- Task: hold a tilting camera and its servo at the front of a narrow dry neck, from a tray behind it. All of it slides in from aft in one go.
- Datum: the camera's tilt axis; x to port, y aft, z up.
- Tray: top at z −10.5, M3 threads at x ±11.75, y 153.75.
- Neck: bore 50 from y 13.5 to 105, and a lip of 45 from y 3 to 11, which the front end must enter.
- Dome: closes the neck ahead of the lip; inside radius 22 about the middle of the tilt axis.
- Camera cradle: turns on 5 mm stubs that reach from x ±14.5 to ±18. It has to be fitted from the side.
- Servo: axis at y 27. Body x −9 to 14, y 21 to 44, z ±6. It goes in from starboard; its tabs rest at x −3, screws at y 18.5 and 46.5.
- Leads of servo and camera run aft past it. The servo's three, each 1.2 mm thick, leave the aft end of its body at x 7 to 10.
- Load: 0.2 N m from the servo, and knocks. 60 a year.

The camera sits 154 mm ahead of the screws, too far for a slim arm to hold steady alone. A disc from y 52 to 62 therefore guides the boom in the neck with 0.3 mm of play all round. Its front edge is tapered to find the bore.

The boom is a web 6 mm wide, 20 mm high at the disc and lower toward the foot. The foot is 4 mm thick and takes two M3 screws from above.

Ahead of the disc, the web has a window for the servo and pilot holes for its tabs. The window, from y 20.7 to 44.3, is open at the top: a closed one would leave 0.6 mm in all beside the servo's body, and its leads are 1.2 mm thick. The servo goes in from starboard held 12 mm high, its leads over the top of the web, and drops into place, its tabs on the starboard face. To leave its way free, only a lower plate, 2.5 mm thick, ties the web to the port arm. Under the servo, 3.7 mm of web is left. At 0.2 N m the gears, 13.5 mm in radius, push with 15 N and the front tab with 17.5 N, 25.8 mm ahead of the window's aft end. That makes 0.45 N m, or 22 MPa in web and plate, about half of what PA12 bears. Only the port arm of the yoke belongs to this piece. It has a 5.3 mm bearing for the stub. The starboard side of the disc is cut flat for a separate arm, so the cradle can go in sideways. The port arm's corner is 21 mm from the neck's axis and passes the 45 mm lip.

A slot, open at the top, takes the leads. One print in PA12 gives all of this.

The part in build123d (millimetres):

```python
"""Servo mount. A boom from the tray into the neck, where a disc guides it. Drawn about the tilt axis."""

import math
from build123d import *

SIDES = (1, -1)
TOP = (Align.CENTER, Align.CENTER, Align.MAX)
CLEAR = {2: 2.4, 2.5: 2.9, 2.9: 3.4, 3: 3.4, 3.5: 4, 4: 4.5, 4.2: 4.5, 5: 5.5, 6: 6.6, 10: 10.2}  # clearance holes
PILOT = {2.2: 1.7, 2.9: 2.3, 3.5: 2.7, 4.2: 3.2}  # for tapping screws
GAP = 0.3
TUBE_FRONT = -140
CAP_T = 8
NECK_Z = 100
NECK_L = 102
NECK_BORE = 50
DOME_FLANGE = (54, 3)
TRAY_Z = 89.5
ESC_AT = (27, 84)
ESC_PITCH = 30.5
TILT_Y = TUBE_FRONT - CAP_T - NECK_L - DOME_FLANGE[1]  # the middle of the dome
GEAR_MODULE = 1.5
GEAR_TEETH = 18
YOKE_X = (14.8, 18)
STUB_D = 5
GEAR_SPAN = GEAR_MODULE * GEAR_TEETH
SERVO_TAB_X = -3
SERVO_TAB_Y = (-8.5, 19.5)
SERVO = ((-9, 14), (-6, 17), (-6, 6))
GUIDE_Y, CHEEK_SCREWS = (52, 62), [(57, 6.5), (57, -6.5)]
MOUNT_T, MOUNT_SCREWS = 4, [(s * (ESC_AT[0] - ESC_PITCH / 2), -ESC_AT[1] - ESC_PITCH / 2) for s in SIDES]


def at(x=0, y=0, z=0, up=(0, 0, 1), along=None):
    """A place whose z points up and whose x points along."""
    return Location(Plane((x, y, z), along or ((0, 1, 0) if abs(up[0]) > 0.99 else (1, 0, 0) if up[0] == 0 else (0, 0, 1)), up))


AFT = (0, 1, 0)


def outline(points):
    """A face through points (x, y) or (x, y, corner radius)."""
    area = sum(a[0] * b[1] - b[0] * a[1] for a, b in zip(points, points[1:] + points[:1]))
    face = Face(Wire.make_polygon([p[:2] for p in (points if area > 0 else points[::-1])]))
    for x, y, r in (p for p in points if len(p) > 2):
        face = face.fillet_2d(r, [min(face.vertices(), key=lambda v: math.hypot(v.X - x, v.Y - y))])
    return face


def both_y(points):
    return points + [(p[0], -p[1], *p[2:]) for p in reversed(points)]


def turned(points, mode=Mode.ADD):
    """Revolves a half section (r, z) about z."""
    revolve(Plane.XZ * outline(points), Axis.Z, mode=mode)


def block(x, y, z, mode=Mode.ADD):
    """A box between the limits x, y and z."""
    with Locations((sum(x) / 2, sum(y) / 2, sum(z) / 2)):
        Box(*(abs(b - a) for a, b in (x, y, z)), mode=mode)


def holes(places, d, depth):
    """Holes that go in against each place's z."""
    with Locations(*places):
        Cylinder(d / 2, depth, align=TOP, mode=Mode.SUBTRACT)


def yoke_arm(s):
    """One side of the yoke, with the bearing for a stub of the cradle."""
    extrude(Plane.YZ.offset(s * YOKE_X[0]) * outline(both_y([(-5.5, 5, 4), (16, 11, 10), (GUIDE_Y[1], 11)])), YOKE_X[1] - YOKE_X[0], dir=(s, 0, 0))
    holes([at(s * YOKE_X[1], 0, 0, (s, 0, 0))], STUB_D + GAP, YOKE_X[1] - YOKE_X[0])


tray, foot, r, front = TRAY_Z - NECK_Z, MOUNT_SCREWS[0][1] - TILT_Y, NECK_BORE / 2 - GAP, GEAR_SPAN + SERVO_TAB_Y[0] - 3.2
with BuildPart() as guide:
    turned([(0, GUIDE_Y[0]), (r - 1.5, GUIDE_Y[0]), (r, GUIDE_Y[0] + 3), (r, GUIDE_Y[1]), (0, GUIDE_Y[1])])
with BuildPart() as mount:
    add(at(up=AFT) * guide.part)
    block((-30, -YOKE_X[0]), GUIDE_Y, (-30, 30), Mode.SUBTRACT)
    extrude(Plane.YZ * outline([(front, -10, 3), (GUIDE_Y[0], -10), (GUIDE_Y[1], tray), (foot + 5, tray), (foot + 5, tray + 8, 2), (GUIDE_Y[1], 10), (front, 10, 3)]), -SERVO_TAB_X, both=True)
    with BuildSketch(Plane.XY.offset(tray)):
        with Locations((0, foot)):
            RectangleRounded(2 * MOUNT_SCREWS[0][0] + 10, 12, 4)
    extrude(amount=MOUNT_T)
    yoke_arm(1)
    block((0, YOKE_X[0]), (GEAR_SPAN, GUIDE_Y[0]), (-10, -7.5))
    block((-10, 10), (GEAR_SPAN + SERVO[1][0] - GAP, GEAR_SPAN + SERVO[1][1] + GAP), (SERVO[2][0] - GAP, 30), Mode.SUBTRACT)  # open at the top, where the servo drops in with its leads
    block((5, 12), (GUIDE_Y[0] - 4, GUIDE_Y[1]), (-3, 30), Mode.SUBTRACT)  # the leads of servo and camera drop in here
    holes([at(SERVO_TAB_X, GEAR_SPAN + y, 0, (-1, 0, 0)) for y in SERVO_TAB_Y], PILOT[2.2], -2 * SERVO_TAB_X)
    holes([at(-YOKE_X[0], y, z, (-1, 0, 0)) for y, z in CHEEK_SCREWS], PILOT[2.9], 9)
    holes([(x, foot, tray + MOUNT_T) for x, _ in MOUNT_SCREWS], CLEAR[3], MOUNT_T)

result = mount.part
```
